This cover closes the back half of a robot's base and is also its service panel; twelve a year.

Datum: vertical axis at floor level, y to the rear. The chassis top is at z 104.8, with M4 threads at (±208, 112) and (±125, 212). A matching front cover meets it at y 0. The battery hatch below is 219.4 mm wide and ends at z 99. The side covers below end at z 100 and reach x ±248; this cover hangs outside them. Upper covers start at z 197, and spills run down them. Safety strips reach y 272; nothing may stand beyond them.

It carries two M5 dock contacts, 20 mm across, at x ±22, z 130; a 40 mm fan; a 22 x 30 mm switch; a 12.7 mm fuse holder, whose cap stands out 9 mm; a 12 mm charge socket; an 18 mm ultrasonic sensor and a 12 mm dock receiver, both on the centre line. Two 12 mm cliff sensors at (±125, 249, 165) look 30° down and 19° outward. Two 22 mm release knobs, 16 mm high, sit near (±180, 227, 146) and must not catch on anything.

So many seats at different angles in one curved shell suit sintered PA12: it needs no tool and no draft. The wall is 3 mm.

Most of the panel parts share a flat, 196 x 62 mm, at y 254. It lies behind the band's outside of about 259 mm, so the fuse cap ends at y 263, 9 mm inside the safety strips. The dock contacts stand on 3 mm bosses to bring them forward. Slots in front of the fan let air through.

Each release knob sits in a cup 46 mm wide and 18 mm deep, turned 33° outward. The 16 mm knob stays inside the band's outline, and fingers still fit round it. The cliff sensors have their own slanted bosses.

At the top, a shelf closes inward to a wall that rises 10 mm, so liquid from above stays outside. Four ears, 5.5 mm thick, reach the chassis threads. Their holes are 4.8 mm, because a large sintered part shrinks unevenly between its screws. The notch for the hatch leaves 2.3 mm at each side and 3 mm above.

CAD program (CadQuery, mm):

```python
"""Rear band."""

import math
import cadquery as cq

CHASSIS_T = 4.76
CLEAR = {2.5: 2.9, 3: 3.4, 4: 4.5, 5: 5.5, 6: 6.6, 8: 9}  # ISO 273 medium
PILOT = {2.9: 2.3, 3.5: 2.8}  # for thread-forming screws
GLUE_GAP = 0.4
WALL = 3
SEAM = 0.6
SIDES = (1, -1)

BAND_ROWS = [(78, 255, 259, 259, 3.1), (112, 256, 260, 260, 3.1), (158, 255, 259, 259, 3.1), (179, 252, 257, 257, 3.05), (191, 247, 254, 254, 3), (196, 241, 251, 251, 2.95)]
BAND_TOP, BAND_MOUTH = BAND_ROWS[-1][0], (228, 233, 233, 3)
NOTCH_HALF = 110
HATCH_TOP = 99
UPSTAND = 10
SONAR_D = 18
BAND_LUGS = [(208, 112), (125, 212)]
LUG_T = 5.5
LUG_WIDTH = 20
LUG_HOLE = 4.8  # ISO 273 coarse for M4, as a large sintered cover shrinks unevenly between its screws
REAR_CLIFF = (125, 249, 165)
CLIFF_DIP = 30
CLIFF_SPLAY = 19
EYE_D, EYE_LIP, EYE_LENGTH, EYE_RECESS = 12, 1, 20, 7  # housing of cliff sensors and dock receiver
SERVICE_Y, SERVICE_T, SERVICE_SIZE, SERVICE_Z = 254, 3, (196, 62), 145  # flat on the rear band
CONTACT_X = 22
CONTACT_Z = 130
CONTACT_D = 20
CONTACT_BOSS = 3
REAR_SONAR_Z, SWITCH_X, SWITCH_HOLE = 160, 82, (22, 30)
JACK_X = 54
JACK_Z = 128
JACK_D = 12
FUSE_X = 36
FUSE_Z = 158
FUSE_D = 12.7
FAN_X = -68
FAN_HOLES = 32
FAN_BOSS = 5
KNOB_AT = (180, 227)
KNOB_SPLAY = 33
CUP_D = 46
CUP_DEPTH = 18
CHASSIS_Z = 100
CHASSIS_TOP = CHASSIS_Z + CHASSIS_T
RELEASE_Z = 146


def rod(d, point, way, length):
    """A round bar that starts at the point."""
    return cq.Workplane(obj=cq.Solid.makeCylinder(d / 2, length, point, way))


def front_plane(y, x=0, z=0):
    """Sketches in x and z; its normal points to the front."""
    return cq.Workplane("XZ", origin=(x, y, z))


def eased(rows, count):
    """Rows at even steps, on curves that pass through the given ones and never overshoot them."""
    steps = [math.hypot(b[0] - a[0], max(abs(v - u) for u, v in zip(a[1:], b[1:]))) for a, b in zip(rows, rows[1:])]
    rates = [[(v - u) / h for u, v in zip(a, b)] for a, b, h in zip(rows, rows[1:], steps)]
    slopes = [rates[0], *([2 * p * q / (p + q) if p * q > 0 else 0 for p, q in zip(a, b)] for a, b in zip(rates, rates[1:])), rates[-1]]
    out = []
    for i in range(count):
        s, k = i * sum(steps) / (count - 1), 0
        while k < len(steps) - 1 and s > steps[k]:
            s, k = s - steps[k], k + 1
        t, h = s / steps[k], steps[k]
        out.append([(1 + 2 * t) * (1 - t) ** 2 * a + t * (1 - t) ** 2 * h * p + t * t * (3 - 2 * t) * b + t * t * (t - 1) * h * q
                    for a, b, p, q in zip(rows[k], rows[k + 1], slopes[k], slopes[k + 1])])
    return out


def oval(z, half, front, rear, fullness, count=24):
    """A plan between an ellipse and a square."""
    points = []
    for k in range(count):
        angle = math.tau * (k / count + 1 / 8)
        c, s = math.cos(angle), math.sin(angle)
        r = (abs(c) ** fullness + abs(s) ** fullness) ** (-1 / fullness)
        points.append(cq.Vector(half * r * c, r * s * (rear if s > 0 else front), z))
    return cq.Wire.assembleEdges([cq.Edge.makeSpline(points, periodic=True, parameters=list(range(count + 1)))])


def oval_prism(height, *row):
    """An upright body on an oval plan."""
    return cq.Workplane(obj=cq.Solid.extrudeLinear(oval(*row), [], cq.Vector(0, 0, height)))


def band_body(wall=0, count=14):
    """A body through the rows, or the room a wall further in."""
    rows = eased(BAND_ROWS, count)
    if wall:
        moved = []
        for k, row in enumerate(rows):
            a, b = rows[max(k - 1, 0)], rows[min(k + 1, count - 1)]
            f = k / (count - 1)
            shift = -((1 - f) ** 3) - wall * f ** 3
            slopes = [(b[i] - a[i]) / (b[0] - a[0]) for i in (1, 2, 3)]
            moved.append([row[0] + shift, *(v + s * shift - wall * math.hypot(1, s) for v, s in zip(row[1:4], slopes)), row[4]])
        rows = moved
    return cq.Workplane(obj=cq.Solid.makeLoft([oval(*row) for row in rows]))


def cliff_eyes(x, y, z):
    """Seat and line of sight of a left and a right cliff sensor that look out of the cover at this point."""
    dip, splay = math.radians(CLIFF_DIP), math.radians(CLIFF_SPLAY)
    ways = [cq.Vector(s * math.sin(splay) * math.cos(dip), math.cos(splay) * math.cos(dip), -math.sin(dip)) for s in SIDES]
    return [(cq.Vector(s * x, y, z) - way * EYE_RECESS, way) for s, way in zip(SIDES, ways)]


EYES = cliff_eyes(*REAR_CLIFF)
splay = math.radians(KNOB_SPLAY)
KNOB_WAYS = [cq.Vector(s * math.sin(splay), math.cos(splay), 0) for s in SIDES]
CUPS = [(cq.Vector(s * KNOB_AT[0], KNOB_AT[1], RELEASE_Z) - way * CUP_DEPTH, way) for s, way in zip(SIDES, KNOB_WAYS)]
lug_points = [(s * x, y) for x, y in BAND_LUGS for s in SIDES]

# Taken out of the room, ears and bosses stay on the wall
room = band_body(WALL)
for x, y in lug_points:
    way = (math.copysign(1, x), 0, 0) if abs(x) > abs(y) else (0, 1, 0)
    ear = cq.Workplane(cq.Plane(origin=(x, y, CHASSIS_TOP), xDir=way, normal=(0, 0, 1)))
    room = room.cut(ear.center(30, 0).slot2D(60 + LUG_WIDTH, LUG_WIDTH).extrude(LUG_T))
for place, way in EYES:
    room = room.cut(rod(EYE_D + 8, place - way * 10, way, 40))
for floor, way in CUPS:
    room = room.cut(rod(CUP_D + 2 * WALL, floor - way * WALL, way, 40))

# Half of the band, with its shelf and its ears
band = (
    band_body()
    .cut(room)
    .union(oval_prism(UPSTAND + 1, BAND_TOP - 1, *(v + WALL for v in BAND_MOUTH[:3]), BAND_MOUTH[3]))
    .intersect(cq.Workplane(origin=(0, SEAM / 2, 0)).box(600, 300 - SEAM / 2, 300, centered=(True, False, False)))
    .cut(oval_prism(UPSTAND + 12, BAND_TOP - 8, *BAND_MOUTH))
    .cut(cq.Workplane(origin=(0, 0, CHASSIS_TOP)).pushPoints(lug_points).circle(LUG_HOLE / 2).extrude(LUG_T))
)

for place, way in EYES:
    band = band.cut(rod(EYE_D + 2 * EYE_LIP + 1, place, way, 30))
    band = band.cut(rod(EYE_D + GLUE_GAP, place, way * -1, EYE_LENGTH + 1))
for floor, way in CUPS:
    band = band.cut(rod(CUP_D, floor, way, 40))
    band = band.cut(rod(12 + GLUE_GAP, floor, way * -1, WALL))

notch = (
    front_plane(200)
    .center(0, (HATCH_TOP + 3) / 2)
    .rect(2 * (NOTCH_HALF + 2), HATCH_TOP + 3)
    .extrude(-80)
    .edges("|Y")
    .fillet(4)
)

inner = SERVICE_Y - SERVICE_T
frame = (
    front_plane(inner, z=SERVICE_Z)
    .rect(SERVICE_SIZE[0] + 2 * WALL, SERVICE_SIZE[1] + 2 * WALL)
    .extrude(-(SERVICE_T + 7))
    .edges("|Y")
    .fillet(13)
)
recess = front_plane(SERVICE_Y, z=SERVICE_Z).rect(*SERVICE_SIZE).extrude(-12).edges("|Y").fillet(10)
band = band.cut(notch).union(frame).cut(recess)

contacts = [(s * CONTACT_X, CONTACT_Z) for s in SIDES]
sonar = front_plane(SERVICE_Y, 0, REAR_SONAR_Z)
fuse = front_plane(SERVICE_Y, FUSE_X, FUSE_Z)
jack = front_plane(SERVICE_Y, JACK_X, JACK_Z)
eye = front_plane(SERVICE_Y, 0, CONTACT_Z)
fan = front_plane(inner - FAN_BOSS, FAN_X, SERVICE_Z)
band = (
    band
    .union(front_plane(inner).pushPoints(contacts).circle((CONTACT_D + 4) / 2).extrude(-(SERVICE_T + CONTACT_BOSS)))
    .cut(front_plane(inner).pushPoints(contacts).circle(CLEAR[5] / 2).extrude(-20))
    .union(sonar.circle((SONAR_D + 5) / 2).extrude(12))
    .cut(front_plane(SERVICE_Y, 0, REAR_SONAR_Z).circle((SONAR_D + GLUE_GAP) / 2).extrude(12))
    .cut(fuse.circle((FUSE_D + GLUE_GAP) / 2).extrude(SERVICE_T))
    .cut(jack.circle((JACK_D + GLUE_GAP) / 2).extrude(SERVICE_T))
    .union(eye.circle((EYE_D + 5) / 2).extrude(10))
    .cut(front_plane(SERVICE_Y, 0, CONTACT_Z).circle((EYE_D + GLUE_GAP) / 2).extrude(10))
    .union(fan.rarray(FAN_HOLES, FAN_HOLES, 2, 2).circle(7.5 / 2).extrude(-FAN_BOSS))
    .cut(
        front_plane(inner - FAN_BOSS, FAN_X, SERVICE_Z)
        .rarray(FAN_HOLES, FAN_HOLES, 2, 2)
        .circle(PILOT[2.9] / 2)
        .extrude(-(FAN_BOSS + 2))
    )
    .cut(front_plane(SERVICE_Y, SWITCH_X, SERVICE_Z).rect(*SWITCH_HOLE).extrude(SERVICE_T))
)
for dz, length in ((-15, 20), (-9, 32), (-3, 37), (3, 37), (9, 32), (15, 20)):
    band = band.cut(front_plane(SERVICE_Y, FAN_X, SERVICE_Z + dz).slot2D(length, 3.5).extrude(SERVICE_T))

result = band
```
